- Closes one side of a pool robot over its toothed belt, axle ends and drive shaft, and stops two tension bushes from backing out.
- Datum: x outward from the robot's middle plane, y along its length, z up from the pool floor.
- Four posts end at x 201, with 2.9 mm bores, at y ±60, z 97 and y ±98, z 42. The bushes round the upper two end at x 200.8.
- The belt runs at x 173.5 to 197.5. Its lugs sweep radii of 31.5 round y ±188, z 49 and 28.3 round y 0, z 114.
- Axle ends reach x 211.5 at y ±188, z 49; a screw head on the drive shaft reaches x 207.6 at y 0, z 114.
- The frame's rim ends at x 181.6 above the belt. A bumper passes overhead, its underside at z 154 at y 0, its outside at x 221.
- Sun, chlorine, and 90 N when the robot lies on its side.
- 40,000 a year.

The cover sits in the sun and takes knocks, so I mould it in ASA with 2.5 mm walls. Its outer face lies at x 216, inside the bumper's line, and leaves 2 mm beyond the axle ends.

Only the upper part reaches in over the belt, to x 182, where it meets the frame's rim. Below z 83 the cover starts at x 202, which leaves the belt's ends and lower run open to the water. The top is a rounded hump that peaks at z 152, 2 mm under the bumper.

Four hollow bosses reach in to the posts. Each has a 2.5 mm floor for a thread-forming screw, whose head sinks out of sight. The upper two bosses end 0.2 mm from the bushes and so trap them without a part of their own.

Ribs 1.5 mm thick stiffen the large flat face. The middle one stays 1.4 mm clear of the shaft's screw. A 6 mm radius softens the outer edge.

The part in CadQuery (millimetres):

```python
"""Side cover."""

import math
import cadquery as cq

WALL = 2.5
DRAFT = 1.0
LOW_DRAFT = 0.6  # ribs
WHEEL_TO = 201
POST_Y = 60
POST_Z = 97
COVER_X, COVER_FROM, NOSE_FROM = 216, 182, 202
NOSE_Y, NOSE_R, COVER_BOTTOM, FENDER_Y, FENDER_Z = 188, 27, 19, 196, 86
HUMP_FOOT, HUMP_APEX, HUMP_R, HUMP_FOOT_R = 138, 172, 112, 70
COVER_EDGE_R = 6
COVER_SCREWS = [(side * y, z) for y, z in ((POST_Y, POST_Z), (98, 42)) for side in (1, -1)]
CLEAR = 3.9
RECESS_D = 8.4
X, Y, Z = cq.Vector(1, 0, 0), cq.Vector(0, 1, 0), cq.Vector(0, 0, 1)


def slope(length, draft=LOW_DRAFT):
    return length * math.tan(math.radians(draft))


def peg(at, way, d, length, draft=LOW_DRAFT):
    """A boss or hole that starts at d across and narrows along way."""
    return cq.Solid.makeCone(d / 2, d / 2 - slope(length, draft), length, cq.Vector(*at), way)


def pad(at, way, along, length, width, height, draft=LOW_DRAFT):
    """A rib, pad or pocket of length x width that narrows along way."""
    less = slope(height, draft)
    return (
        cq.Workplane(cq.Plane(at, along, way))
        .rect(length, width)
        .workplane(offset=height)
        .rect(length - 2 * less, width - 2 * less)
        .loft(ruled=True)
    )


def cover_outline(inset=0.0):
    """The side cover seen along the axles: x is the robot's y, y its z."""
    nose_z = COVER_BOTTOM + NOSE_R
    shoulder_z = nose_z + math.sqrt(NOSE_R**2 - (FENDER_Y - NOSE_Y) ** 2)
    outline = (
        cq.Workplane("XY")
        .moveTo(NOSE_Y, COVER_BOTTOM)
        .threePointArc((NOSE_Y + NOSE_R, nose_z), (FENDER_Y, shoulder_z))
        .lineTo(FENDER_Y, FENDER_Z)
        .lineTo(HUMP_FOOT, FENDER_Z)
        .lineTo(0, HUMP_APEX)
        .lineTo(-HUMP_FOOT, FENDER_Z)
        .lineTo(-FENDER_Y, FENDER_Z)
        .lineTo(-FENDER_Y, shoulder_z)
        .threePointArc((-NOSE_Y - NOSE_R, nose_z), (-NOSE_Y, COVER_BOTTOM))
        .close()
        .val()
    )
    for y, z, radius in ((0, HUMP_APEX, HUMP_R), (HUMP_FOOT, FENDER_Z, HUMP_FOOT_R), (FENDER_Y, FENDER_Z, 8), (FENDER_Y, shoulder_z, 2)):
        outline = outline.fillet2D(radius, [v for v in outline.Vertices() if math.hypot(abs(v.X) - y, v.Y - z) < 1])
    if inset:
        outline = outline.offset2D(-inset)[0]
    return outline


def cover_body(inset=0.0):
    start = COVER_FROM - bool(inset)
    plane = cq.Plane.named("YZ", (start, 0, 0))
    return (
        cq.Workplane(plane)
        .newObject([cover_outline(inset).moved(cq.Location(plane))])
        .toPending()
        .extrude(COVER_X - inset - start, taper=DRAFT)
        .faces(">X")
        .edges()
        .fillet(COVER_EDGE_R - inset)
    )


def cover_opening():
    """Only the cover's top reaches in over the track."""
    return (
        cq.Workplane("XY")
        .box(NOSE_FROM - COVER_FROM + 30, 600, FENDER_Z - WALL - 0.6 + 50, centered=(False, True, False))
        .translate((COVER_FROM - 30, 0, -50))
    )


cover = cover_body().cut(cover_body(WALL)).cut(cover_opening())
for y, z in COVER_SCREWS:
    cover = cover.union(cq.Workplane(obj=peg((WHEEL_TO, y, z), X, RECESS_D + 4.6, COVER_X - WHEEL_TO - 1, -DRAFT)))

# Ribs
for y, z, along, length in ((0, 68, Y, 270), (0, 85, Z, 110), (128, 56, Z, 56), (-128, 56, Z, 56)):
    cover = cover.union(pad((COVER_X - 1, y, z), -X, along, length, 1.5, 6))

for y, z in COVER_SCREWS:
    cover = cover.cut(cq.Workplane(obj=peg((WHEEL_TO + WALL, y, z), X, RECESS_D + 0.4, 15, -DRAFT)))
cover = cover.cut(cq.Workplane("YZ", origin=(WHEEL_TO, 0, 0)).pushPoints(COVER_SCREWS).circle(CLEAR / 2).extrude(4))

result = cover
```
